- Carries the magnet rotor of a servo gear motor and drives its gearbox: 3,000 rpm, 8 Nm peak, starting and reversing all day.
- Positions run from the front bearing's gear-side face, positive to the rear.
- Pinion: 12.03 mm plain shank, 20 mm long, entering from the front at -26 mm. It is pressed in after bearing and seal are fitted, and its torque passes by friction.
- Lip seal for a 20 mm shaft, -10 to -3 mm, with oil in front.
- Front bearing 6204 (bore 20 mm), 0 to 14 mm; it locates the shaft both ways.
- Rotor core, bore 22 mm, 32 to 77 mm, with a 4 mm balance ring at each end, all fitted from the rear.
- Rear bearing 6202 (bore 15 mm), 101 to 112 mm.
- Encoder hub: 1:10 taper bore, 9 mm at 121 mm, 10 mm long, central M4 screw.
- 4,000 a year.

The pressed-in pinion decides the steel. Its 0.03 mm of interference stretches the thin nose, at most by 206,000 × 0.03 / (2 × 12) × (1 + 12²/17.6²) = 377 MPa, and the shank presses on its bore with 206,000 × 0.03 / (2 × 12) × (1 - 12²/17.6²) = 138 MPa. Yield depends on both together, 515 MPa. That is beyond plain C45, which yields at some 430 MPa even when quenched and tempered; 42CrMo4, so treated, holds to some 750 MPa.

The shaft is turned from bar, as every seat is round. Diameters rise from the nose: 19 mm, then 19.9 mm for the seal, then 20.01 mm for the bearing. Seal and bearing slide over what lies before their own seats. The seal's track is hardened against wear by the lip.

A 26 mm shoulder stops the front bearing on one side and the rotor parts on the other. A circlip groove in front of the bearing fixes it both ways.

A groove in the nose lets the pressing tool hold the shaft, so the press force bypasses the bearing. The ground taper at the rear centres the encoder without play.

The model, in FreeCAD:

```python
"""Rotor shaft along Z, which points to the rear. The brief's datum, the front bearing's gear-side face, lies at z = 28.95."""

import FreeCAD as App
import Part
from FreeCAD import Vector

GASKET = 0.45
PRESS = 0.03
K6 = 0.01
TRACK = 0.1
BEARINGS = {"6007": (35, 43.6, 62, 14), "6204": (20, 28.6, 47, 14), "6202": (15, 21.4, 35, 11)}
ADAPTER = 25.5
PILOT = 7
SHIELD = 17
BODY = 70
SHIELD_Z = GASKET + ADAPTER
BODY_Z = SHIELD_Z + SHIELD
REAR_Z = BODY_Z + BODY
STATOR_Z = 61
STACK = 45
CORE_BORE = 22
BALANCE = 4
NOSE_Z, NOSE_D, SHANK_D, SHANK, FRONT_BEARING, REAR_BEARING = 3, 19, 12, 20, 3, 17
TAPER_Z, TAPER, TAPER_D = 37, 10, 9  # encoder seat, 1:10
TAIL_HOLE = (3.3, 14, 4, 11)


def turned(profile):
    """A round body about Z from its (radius, z) outline."""
    points = [Vector(r, 0, z) for r, z in profile]
    face = Part.Face(Part.makePolygon(points + points[:1]))
    return face.revolve(Vector(0, 0, 0), Vector(0, 0, 1), 360)


def tube(bore, outside, z0, z1):
    return turned([(bore / 2, z0), (outside / 2, z0), (outside / 2, z1), (bore / 2, z1)])


def drill(placement, d, depth, tap=None, thread=None):
    """A drilled hole along the placement's -z, down to the drill's point; a thread is drawn plain at its major diameter."""
    steps = [(tap / 2, 0), (tap / 2, -thread), (d / 2, -thread)] if tap else [(d / 2, 0)]
    hole = turned([(0, 0), *steps, (d / 2, -depth), (0, -depth - 0.3 * d)])
    return hole.transformed(placement.toMatrix())


FRONT_CLIP = FRONT_BEARING + BEARINGS["6204"][3]
BEARING_Z, TAIL_Z = SHIELD_Z + FRONT_BEARING, REAR_Z + REAR_BEARING
TRACK_R, FRONT_R, CORE_R, TAIL_R = (20 - TRACK) / 2, (20 + K6) / 2, (CORE_BORE + PRESS) / 2, (15 + K6) / 2
TRACK_Z, CORE_Z = (SHIELD_Z - PILOT - 3, BEARING_Z - 0.5), (STATOR_Z - BALANCE, STATOR_Z + STACK + BALANCE + 1)
ROTOR_NOSE = [(NOSE_D / 2 - 0.5, NOSE_Z), (NOSE_D / 2, NOSE_Z + 1), (NOSE_D / 2, TRACK_Z[0] - 2), (TRACK_R, TRACK_Z[0]), (TRACK_R, TRACK_Z[1]), (FRONT_R, BEARING_Z),
              (FRONT_R, SHIELD_Z + FRONT_CLIP), (13, SHIELD_Z + FRONT_CLIP)]  # bearing and seal each pass clear over what lies before their seats
ENCODER_SEAT = [(TAPER_D / 2, REAR_Z + TAPER_Z), (TAPER_D / 2 - TAPER / 20, REAR_Z + TAPER_Z + TAPER)]
ROTOR_TAIL = [(13, CORE_Z[0]), (CORE_R, CORE_Z[0]), (CORE_R, CORE_Z[1]), (10, CORE_Z[1] + 3), (10, TAIL_Z), (TAIL_R, TAIL_Z), (TAIL_R, TAIL_Z + 11), (6, TAIL_Z + 13),
              (6, REAR_Z + TAPER_Z - 2), (TAPER_D / 2, REAR_Z + TAPER_Z - 1), *ENCODER_SEAT]
ROTOR_GROOVES = [(17.6, NOSE_Z + 4, NOSE_Z + 6), (19, BEARING_Z - 1.2, BEARING_Z + 0.1)]  # for the pinion's pressing tool, and the circlip

end = ENCODER_SEAT[1][1]
shaft = turned([(0, NOSE_Z), *ROTOR_NOSE, *ROTOR_TAIL, (0, end)])
for d, z0, z1 in ROTOR_GROOVES:
    shaft = shaft.cut(tube(d, 30, z0, z1))
nose = App.Placement(Vector(0, 0, NOSE_Z), App.Rotation(Vector(1, 0, 0), 180))
shaft = shaft.cut(drill(nose, SHANK_D, SHANK + 2))
tail = App.Placement(Vector(0, 0, end), App.Rotation())
shaft = shaft.cut(drill(tail, *TAIL_HOLE))

result = shaft
Part.show(result)
```
